We need the middle housing of a servo motor: it grips the stator, takes its heat out and joins the two end shields. Take z = 0 at the front joint face; the rear one is at z 46.

The stator is a closed steel ring, 121.1 outside, from z 8 to 40, or 0.5 longer. It enters from the rear. A 3 mm dowel, 8 long, lies in its back at radius 59.8 and 45°, flush with its rear end. The winding heads reach radius 56.5 and must pass forward.

In front, a bore of 123, 5 deep, takes the frame, with a 1.5 mm O-ring between. At the rear, a spigot of 122.96 enters by 4.5. Each shield has four M6 screws, at (-34.5, 59) and every 90° on, reaching up to 14.4 into the frame.

Peak torque is 14.2 N m, heat 109 W, and the metal runs up to 80 K above the room. Stay within 130 square. Yearly need: 60,000.

Everything outside runs lengthwise, so the section is extruded in 6063-T6 and sawn. The screw bosses and cooling ribs then come without machining. The wall over the stator is 3.8 mm.

The stator is held by shrinking. A bore of 120.9 gives 0.2 mm of fit. Warmed by 150 K, the bore grows by 0.42 and drops over the ring. At 80 K above the room, aluminium has outgrown steel by about 0.11, and 0.09 still grips. Where the dowel's groove leaves 2.9 mm of wall, the mean cold hoop stress reaches 0.2 / 120.9 x 69,000 x 3.8 / 2.9 = 150 MPa. That is under the alloy's yield of 170, but the groove's edges may yield locally.

The stator stops on a shoulder at z 8, where the bore narrows to 115.4 and still clears the winding heads.

The front spigot carries the O-ring groove, 1.15 deep. Because shrinking widens the ends, spigot and rear rabbet are finished with the stator in. The M6 holes run right through and are tapped 16 deep from each end.

The part in CadQuery (millimetres):

```python
"""Frame. The front joint face, z = 0 in the brief, lies at z = 18 here, and the rear one at z = 64."""

from math import cos, radians, sin
import cadquery as cq

LEAD_IN = 0.5
TAP_DRILL = {2.5: 2.05, 3: 2.5, 4: 3.3, 5: 4.2, 6: 5}
DOWEL_D, DOWEL_L = 3, 8  # ISO 2338
DOWEL_SLIP = DOWEL_D + 0.04
FRAME_Z, FRAME_L, FRAME_D, FRAME_FLAT = 18, 46, 128.5, 64.75
FRAME_END = FRAME_Z + FRAME_L
STEP_IN, STEP_TOP, PAD_IN, RIBS_OUT, BOSS_OUT, BOSS_FOOT = 23.5, 62, 27.5, 38, 40, 42
RIB_GROOVES, RIB_GROOVE_W, RIB_GROOVE_DEPTH = (30.6, 34.9), 2.6, 6
BOSS_GROOVES, BOSS_GROOVE_W, BOSS_GROOVE_DEPTH = (31, 36.5), 3.8, 0.8
BOLT_AT = (-34.5, 59)
BOLT_TAP_DEPTH = 16
SPIGOT_L, SPIGOT_BORE, SPIGOT_PLAY, RABBET_D = 4.5, 115.4, 0.04, 123  # both joints
STATOR_D, SHRINK_FIT, STATOR_PIN_R = 121, 0.2, 59.8
FRAME_BORE = STATOR_D - SHRINK_FIT / 2
GROOVE_W = 2
GROOVE_DEPTH = 1.15
GROOVE_LAND = 1
STACK_Z = 26
SHEET = 0.5
LAYERS = 64
FIRST_TOOTH = 45
STACK = SHEET * LAYERS
STACK_END = STACK_Z + STACK


def polar(r, angle):
    return r * cos(radians(angle)), r * sin(radians(angle))


def level(z):
    return cq.Workplane("XY", origin=(0, 0, z))


def on_each_side(x, y):
    return [(x, y), (-y, x), (-x, -y), (y, -x)]


BOLTS = on_each_side(*BOLT_AT)
STATOR_PIN = polar(STATOR_PIN_R, FIRST_TOOTH)


def turned(*points):
    """Solid revolved about Z from a half section of (radius, z) points."""
    return cq.Workplane("XZ").polyline(points).close().revolve(360, (0, 0, 0), (0, 1, 0))


def spigot(d, root, way):
    """Outline of a spigot with its O-ring groove, from its root to its end."""
    r, land = (d - SPIGOT_PLAY) / 2, root + way * GROOVE_LAND
    far, end = land + way * GROOVE_W, root + way * SPIGOT_L
    return [(r, root), (r, land), (r - GROOVE_DEPTH, land), (r - GROOVE_DEPTH, far), (r, far), (r, end - way * LEAD_IN), (r - LEAD_IN, end)]


def rabbet(d, face):
    """Outline of the bore that takes a spigot, from its mouth to its floor."""
    floor = face - SPIGOT_L - 0.5
    return [(d / 2 + LEAD_IN, face), (d / 2, face - 0.9), (d / 2, floor), (d / 2 - 1.5, floor)]


def frame_pads():
    """The bolt boss and the rib pad of one side: deep grooves make three ribs of the pad, and shallow ones line the boss."""
    top, root = FRAME_FLAT, FRAME_D / 2 - 18
    boss = [(-BOSS_FOOT, root), (-STEP_IN, root), (-STEP_IN, STEP_TOP), (-PAD_IN, STEP_TOP), (-PAD_IN, top), (-BOSS_OUT, top)]
    ribs = [(STEP_IN, root), (RIBS_OUT, root), (RIBS_OUT, top), (PAD_IN, top), (PAD_IN, STEP_TOP), (STEP_IN, STEP_TOP)]
    rib_grooves = (
        level(FRAME_Z)
        .pushPoints([(x, FRAME_FLAT) for x in RIB_GROOVES])
        .slot2D(2 * RIB_GROOVE_DEPTH, RIB_GROOVE_W, 90)
        .extrude(FRAME_L)
    )
    boss_grooves = (
        level(FRAME_Z)
        .pushPoints([(-x, FRAME_FLAT) for x in BOSS_GROOVES])
        .rect(BOSS_GROOVE_W, 2 * BOSS_GROOVE_DEPTH)
        .extrude(FRAME_L)
        .edges("|Z")
        .fillet(0.5)
    )
    return (
        level(FRAME_Z).polyline(boss).close().extrude(FRAME_L)
        .union(level(FRAME_Z).polyline(ribs).close().extrude(FRAME_L))
        .cut(rib_grooves)
        .cut(boss_grooves)
    )


RABBET_REAR = rabbet(RABBET_D, FRAME_END)
FRAME_SEAT = [*RABBET_REAR[:3], (FRAME_BORE / 2 + LEAD_IN, RABBET_REAR[2][1]), (FRAME_BORE / 2, STACK_END + 0.1), (FRAME_BORE / 2, STACK_Z), (SPIGOT_BORE / 2, STACK_Z), (SPIGOT_BORE / 2, FRAME_Z - SPIGOT_L)]
PIN_GROOVE_Z = STACK_END - DOWEL_L - 0.5

frame = level(FRAME_Z).circle(FRAME_D / 2).extrude(FRAME_L)
pads = frame_pads()
for angle in (0, 90, 180, 270):
    frame = frame.union(pads.rotate((0, 0, 0), (0, 0, 1), angle))

frame = (
    frame
    .union(turned((0, FRAME_Z), *spigot(RABBET_D, FRAME_Z, -1), (0, FRAME_Z - SPIGOT_L)))
    .cut(turned((0, FRAME_END), *FRAME_SEAT, (0, FRAME_Z - SPIGOT_L)))
    .cut(level(PIN_GROOVE_Z).pushPoints([STATOR_PIN]).circle(DOWEL_SLIP / 2).extrude(FRAME_END - PIN_GROOVE_Z))
    .cut(level(FRAME_Z).pushPoints(BOLTS).circle(TAP_DRILL[6] / 2).extrude(FRAME_L))
)
for z, depth in ((FRAME_Z, BOLT_TAP_DEPTH), (FRAME_END, -BOLT_TAP_DEPTH)):
    frame = frame.cut(level(z).pushPoints(BOLTS).circle(3).extrude(depth))

result = frame
```
